A fabric lampshade needs a ring to finish and stiffen its lower edge. People will take hold of it each time they move the lamp, so it must be kind to fingers.

Take the liner's lower edge as datum. The liner is a plastic cone, 191 mm inside at that edge. Round it lies pleated cloth, whose cut edge starts 1.4 mm higher and measures 195.6 mm over the pleats. Both lean inward by 1 mm for every 4 mm of height. The ring is to hide both edges, from below and from outside, and hold them.

A hand must get in to change the bulb: leave at least 150 mm open. The ring may be pulled sideways with 10 N. It hangs at the end of a long arm, so grams count. Bright metal finish, dry rooms, 3,000 a year.

Weight at the arm's end and a soft pull of 10 N both speak for thin sheet with a formed section. I spin the ring from DC01 steel, 0.61 mm thick, as an angle: an upright band 9 mm high and 197 mm outside, and a flat lip inward to 184 mm.

The lip covers the edges of liner and cloth from below, leaves plenty of room for a hand, and gives the spinner something flat to clamp. An upright band has no undercut, so the ring comes off its former. The cloth leans away from it, which leaves a gap of nearly 2 mm at the band's upper edge, with room lower down for the glue that holds both edges.

Thin sheet has sharp cut edges just where fingers close round it. Both are brushed to 0.2 mm radius by the polisher, as the ring is too limp to tumble. Then it is polished and bright plated.

The model, in FreeCAD:

```python
"""Bottom ring. z = 0 is its underside; the liner's lower edge stands on the lip, at z = RING_T."""

import math

import FreeCAD as App
import Part
from FreeCAD import Vector

SHADE_D = 197
BOTTOM_RING_H = 9
RING_T = 0.61
RING_R = 1.8
BOTTOM_LIP_D = 184
RING_EDGE_R = 0.2  # the hand grips the bottom ring, so its cut edges are brushed round

# RING_R is the bend at the middle of the sheet
outer_r = RING_R + RING_T / 2
inner_r = RING_R - RING_T / 2

bend_center = Vector(SHADE_D / 2 - outer_r, 0, outer_r)
bend_middle = Vector(math.sqrt(0.5), 0, -math.sqrt(0.5))

p1 = Vector(BOTTOM_LIP_D / 2, 0, 0)
p2 = Vector(SHADE_D / 2 - outer_r, 0, 0)
p3 = Vector(SHADE_D / 2, 0, outer_r)
p4 = Vector(SHADE_D / 2, 0, BOTTOM_RING_H)
p5 = Vector(SHADE_D / 2 - RING_T, 0, BOTTOM_RING_H)
p6 = Vector(SHADE_D / 2 - RING_T, 0, RING_T + inner_r)
p7 = Vector(SHADE_D / 2 - RING_T - inner_r, 0, RING_T)
p8 = Vector(BOTTOM_LIP_D / 2, 0, RING_T)

profile = Part.Wire([
    Part.LineSegment(p1, p2).toShape(),
    Part.Arc(p2, bend_center + bend_middle * outer_r, p3).toShape(),
    Part.LineSegment(p3, p4).toShape(),
    Part.LineSegment(p4, p5).toShape(),
    Part.LineSegment(p5, p6).toShape(),
    Part.Arc(p6, bend_center + bend_middle * inner_r, p7).toShape(),
    Part.LineSegment(p7, p8).toShape(),
    Part.LineSegment(p8, p1).toShape(),
])
ring = Part.Face(profile).revolve(Vector(0, 0, 0), Vector(0, 0, 1), 360)


def is_rim(edge):
    """The round edges of the lip and of the top."""
    return isinstance(edge.Curve, Part.Circle) and (
        abs(2 * edge.Curve.Radius - BOTTOM_LIP_D) < 0.001
        or abs(edge.Curve.Center.z - BOTTOM_RING_H) < 0.001
    )


result = ring.makeFillet(RING_EDGE_R, [edge for edge in ring.Edges if is_rim(edge)])
Part.show(result)
```
